This shaft takes a submarine's drive through the wet wall to the propeller: 0.07 N·m peak, 4,500 rpm at most, both directions.

Distances from the wall's outer face. Inside: a coupling hub, 4.025 mm bore, from 57 to 49.5 mm; a thrust collar, 4.03 bore, from 15.9 to 10.9; a bush, 4.06 bore, from 10 to 2. Hub and collar have M3 set screws. Outside: a lip seal for 4 mm, from 0 to 6; a second such collar from 7.6 to 12.6; a tail bush, 4.06 bore, from 144.8 to 150.8. The propeller, from 153 to 164, has a 3.1 mm bore with a flat, 2.6 mm across it, a 0.5 mm washer on each side and an M3 locknut 4 mm high.

Seal and outer collar are pushed on from the propeller's end, after the shaft is in. A 4 mm cross shaft passes from 173 to 177. Chlorinated water; 3,000 a year.

The seal decides the shape. It slides on from the propeller's end, so from there to its seat the shaft must be plain bar, with no flat or thread at 4 mm diameter to cut the lips.

I turn it from 316 stainless bar, 226.5 mm long. 303 would cut faster, but it pits in chlorinated water, worst in the crevice under the lips; the molybdenum in 316 resists that. At 152.5 mm outside the wall it steps down to 3 mm. The shoulder takes the propeller's inner washer, and the nut clamps against it. A flat, 2.5 mm across, turns the propeller. The end lies at 169.5 mm, 3.5 mm short of the cross shaft.

Inside the wall, flats 3.5 mm across give the set screws of hub and inner collar a seat. The outer collar clamps on the plain bar.

At 0.07 N·m the flatted end, taken as 2.5 mm round, sees 23 MPa in shear. Between bushes 154 mm apart, the 4 mm bar would whirl near 20,000 rpm, far above 4,500. It is tumbled and passivated, so no burr meets the seal.

The shoulder's lead-in starts at 3.8 mm, wider than the seal's free lips, so its bare square edge could cut them. The washer needs that shoulder, so the seal goes on over a smooth, greased sleeve, 4.1 mm outside, with a closed nose that tapers to 2 mm. Its 3.1 mm bore is 18 mm deep, so it slips over the 17 mm long end right up to the shoulder. Once the seal is in its seat, the sleeve is taken off.

The model, in FreeCAD:

```python
"""Propeller shaft, of 316 stainless steel. Outside the wall the 4 mm bar is plain; a fitting sleeve over the 3 mm end keeps its flat, thread and shoulder off the seal's lips.

Z runs from the coupling's end toward the propeller, and the wall's outer face lies at z = 57. Names with _X count from the boat's nose, where that face (REAR_X) is at 549.
"""

import FreeCAD as App
import Part
from FreeCAD import Vector

PLAY = 0.2  # half of it is the end play at each thrust collar
STOCK_D = 4
STOCK_FLAT = 3.5
PROP_SEAT_D, PROP_SEAT_FLAT = 3, 2.5  # the propeller shaft's stepped end
REAR_X = 549
BUSH_L = 8
BUSH_FLANGE = 2
SEAL_L = 6
COUPLING_X, HUB_L, CROSS_L, CROSS_PLAY = 478.5, 7.5, 5.4, 0.3  # Oldham coupling: two hubs and a cross disc
COLLAR_L = 5
SHAFT_X0, SHAFT_X1 = COUPLING_X + HUB_L + CROSS_L + 2 * CROSS_PLAY, 718.5
WASHER_T, SMALL_WASHER_T, DISC_T = 0.8, 0.5, 1.5
WASHER_X, DISC_X = REAR_X - BUSH_L - BUSH_FLANGE - WASHER_T, REAR_X + SEAL_L
THRUST_XS = (WASHER_X - PLAY / 2 - COLLAR_L, DISC_X + DISC_T + PLAY / 2)  # collars on both sides of the rear bulkhead
PROP_X = 702


def brick(xs, ys, zs):
    return Part.makeBox(xs[1] - xs[0], ys[1] - ys[0], zs[1] - zs[0], Vector(xs[0], ys[0], zs[0]))


def about_z(points):
    """A body of revolution from (radius, z) corners."""
    corners = [Vector(r, 0, z) for r, z in points]
    profile = Part.Face(Part.makePolygon(corners + corners[:1]))
    return profile.revolve(Vector(0, 0, 0), Vector(0, 0, 1), 360)


SHAFT_L = SHAFT_X1 - SHAFT_X0
PROP_SHOULDER = PROP_X - SMALL_WASHER_T - SHAFT_X0
SHAFT_FLATS = [(0, HUB_L), (THRUST_XS[0] - SHAFT_X0, THRUST_XS[0] - SHAFT_X0 + COLLAR_L)]
PROP_FLAT = (PROP_SHOULDER + 0.3, SHAFT_L)


def prop_seat_line():
    """Radius and height, from the M3 tip to the shoulder that the propeller is tightened against."""
    seat, r = PROP_SEAT_D / 2, STOCK_D / 2
    return [(seat - 0.4, SHAFT_L), (seat, SHAFT_L - 0.4), (seat, PROP_SHOULDER), (r - 0.1, PROP_SHOULDER), (r, PROP_SHOULDER - 0.4)]


shaft = about_z([(0, SHAFT_L), *prop_seat_line(), (STOCK_D / 2, 0.4), (STOCK_D / 2 - 0.4, 0), (0, 0)])
for floor, span in [*[(STOCK_FLAT - STOCK_D / 2, span) for span in SHAFT_FLATS], (PROP_SEAT_FLAT - PROP_SEAT_D / 2, PROP_FLAT)]:
    shaft = shaft.cut(brick((floor, STOCK_D), (-STOCK_D, STOCK_D), span))

result = shaft
Part.show(result)
```
